When power fails, springs clamp this piece between two steel faces and so hold a motor's shaft. It must hold 2 N m with 156 N of clamping force, and turn freely once released.

Datum is the fixed plate's rubbing face, rearward positive.
- Fixed plate: bore 33 mm, 2.1 mm thick, in front of the datum.
- Armature: flat steel, 3.2 mm thick, pressed forward. Behind it a magnet's pole face stands at 6.3 mm; with the brake applied, the gap there must be 0.1 mm.
- Hub on the shaft: 20 mm square, corners R3, from -4.5 to 2.5 mm. Your piece must slide on it, with under 1° of play in all.
- Three spacers leave a clear circle of 41.5 mm.

The motor never brakes while running. The space is dry and warm. Quantity: 10,000 a year.

Torque comes from friction at the largest radius the spacers allow. With 40.5 mm outside and 33 mm inside, the rubbing rings have a mean radius of 18.4 mm. At a friction of 0.35, two faces hold 156 x 0.35 x 2 x 18.4 = 2.0 N m. There is no margin, so the friction needs testing.

Fibre-filled phenolic is lining and body in one. It is pressed and cured in a shut mould. The pole face at 6.3 mm, less 3.2 of armature and 0.1 of gap, leaves a thickness of exactly 3.0 mm. Only the two rings are faced to it; they stand 0.3 mm proud of the web.

A 3 mm disc alone would have a short grip on the hub. A boss 30 mm across therefore runs 2.3 mm forward through the plate's bore. The square is milled to 20.1 mm, which gives about 0.8° of play, and has a 0.7 mm lead-in.

The model, in CadQuery:

```python
"""Friction disc."""

from math import radians, tan
import cadquery as cq

DRAFT = 1
DISC_T = 3
DISC_D, LINING_BORE, LINING_H, DISC_STOCK = 40.5, 33, 0.3, 0.3
DISC_BOSS_D, DISC_BOSS_L, DISC_PLAY = 30, 2.3, 0.1
HUB_AF = 20
HUB_R = 3
HUB_LEAD = 0.7
HUB_KEY_ANGLE = 45


def rise(height, angle):
    return height * tan(radians(angle))


def tube(outside, bore, length):
    return cq.Workplane("XY").circle(outside / 2).circle(bore / 2).extrude(length)


def friction_blank():
    """As pressed, with stock on the two raised lining rings."""
    rim, lining, boss = DISC_D / 2, LINING_BORE / 2, DISC_BOSS_D / 2
    front, back, web = -DISC_STOCK, DISC_T + DISC_STOCK, DISC_T - LINING_H
    return (
        cq.Workplane("XZ")
        .polyline([(0, -DISC_BOSS_L), (boss - 0.1, -DISC_BOSS_L), (boss, LINING_H), (lining - 0.1, LINING_H), (lining, front), (rim, front),
                   (rim - rise(back - front, DRAFT), back), (lining, back), (lining - 0.1, web), (0, web)])
        .close()
        .revolve(360, (0, 0, 0), (0, 1, 0))
    )


square, corner = HUB_AF + DISC_PLAY, HUB_R + DISC_PLAY / 2
facing = tube(DISC_D + 1, LINING_BORE - 1, 2 * DISC_STOCK)
hub_square = (
    cq.Workplane("XY", origin=(0, 0, -DISC_BOSS_L))
    .placeSketch(cq.Sketch().rect(square, square, angle=HUB_KEY_ANGLE).vertices().fillet(corner))
    .extrude(DISC_BOSS_L + DISC_T)
)

disc = (
    friction_blank()
    .cut(facing.translate((0, 0, -2 * DISC_STOCK)))
    .cut(facing.translate((0, 0, DISC_T)))
    .cut(hub_square)
)
disc = disc.newObject(disc.faces("<Z").val().innerWires()[0].Edges()).chamfer(HUB_LEAD)

result = disc
```
